- Keeps dust and splashes (IP54) out of the gap between a robot's tool flange and the housing behind it.
- A force sensor sits between these two, so whatever the seal carries is missing from its reading.
- The gap is 1 mm wide. The housing's rim runs from 82 to 88 mm diameter, with a 0.3 mm broken inner edge and a 0.5 mm outer chamfer.
- On the flange's side there is a step 70 mm across and 1.5 mm high, beside a flat face that reaches out to 88 mm.
- The two parts move by hundredths of a millimetre only; they don't turn against each other.
- It is fitted by hand before the flange is screwed on, and replaced at repairs.
- 4,000 a year.

An O-ring or solid rubber would seal, but would also be a stiff path round the sensor. Closed-cell EPDM foam keeps water out and yields easily, so I use that.

The ring is 1.5 mm thick and is squeezed to 1 mm at the housing's rim, a third of its thickness. That makes up for uneven faces without pressing hard.

Its bore is 70 mm, so it centres itself on the flange's step and needs no glue. The outside is 87 mm, where the rim's chamfer begins; any wider and the foam would show at the edge. The flat part of the rim, from 82.6 to 87 mm, gives 2.2 mm of sealing width.

It is a flat ring of sheet, cut in one stroke on a steel-rule die, which is cheap to make and to change.

The model, in CadQuery:

```python
"""Tool gasket. Soft enough to leave the flange's load to the sensor"""

import cadquery as cq

LEAD = 0.5
TOOL_R = 44
TOOL_GASKET = 1.5
SENSOR_R = 35

TOOL_GASKET_R = SENSOR_R, TOOL_R - LEAD
inner, outer = TOOL_GASKET_R

result = cq.Workplane("XY").circle(outer).circle(inner).extrude(TOOL_GASKET)
```
